Four copper electrodes pass through the floor of a vacuum chamber, each carrying 200 A at 10 V. An insulating bush lines each hole from above. What is missing is the piece below, which keeps the electrode's nut off the earthed steel floor.

From the electrode's axis, on the floor's underside:
- the electrode is threaded M20 × 1.5;
- the hole in the floor is 26 mm;
- the nut is 30 mm across flats, 34.6 mm across corners, and bears on a face 29.4 mm across.

Air pushes the electrode into the chamber, and the nut holds it back through this piece: 0.1013 × π/4 × 33² = 87 N, plus the force that squeezes two O-rings. This side is in room air, where condensation can drip. The chamber is baked at 80 °C. We need 120 a year.

This is a plain ring that has to insulate while it is squeezed for years. PEEK does both: it keeps its strength well above the 80 °C bake and takes up hardly any water. The ring is turned from rod and faced on its back, which suits 120 a year.

The 20.2 mm bore slips over the M20 thread. The outside is 42 mm, so 3.7 mm of plastic shows beyond the nut's corners. At 10 V the air gap hardly matters, but a drop of water then has a rim to cross before it joins nut and floor.

The nut's bearing face, 29.4 mm, is wider than the 26 mm hole. The load therefore passes straight through the ring and doesn't bend it into the hole. The air's share is 87 / (π/4 × (29.4² − 26²)) = 0.6 N/mm², which is very little for PEEK. The ring is 4 mm thick.

The part in FreeCAD (millimetres):

```python
"""Insulator washer."""

import FreeCAD as App
import Part
from FreeCAD import Vector

BOLT_HEAD = 42
ELECTRODE_D = 20
INSULATOR_WASHER_T = 4

washer = Part.makeCylinder(BOLT_HEAD / 2, INSULATOR_WASHER_T)
bore = Part.makeCylinder((ELECTRODE_D + 0.2) / 2, INSULATOR_WASHER_T + 2, Vector(0, 0, -1))

result = washer.cut(bore)
Part.show(result)
```
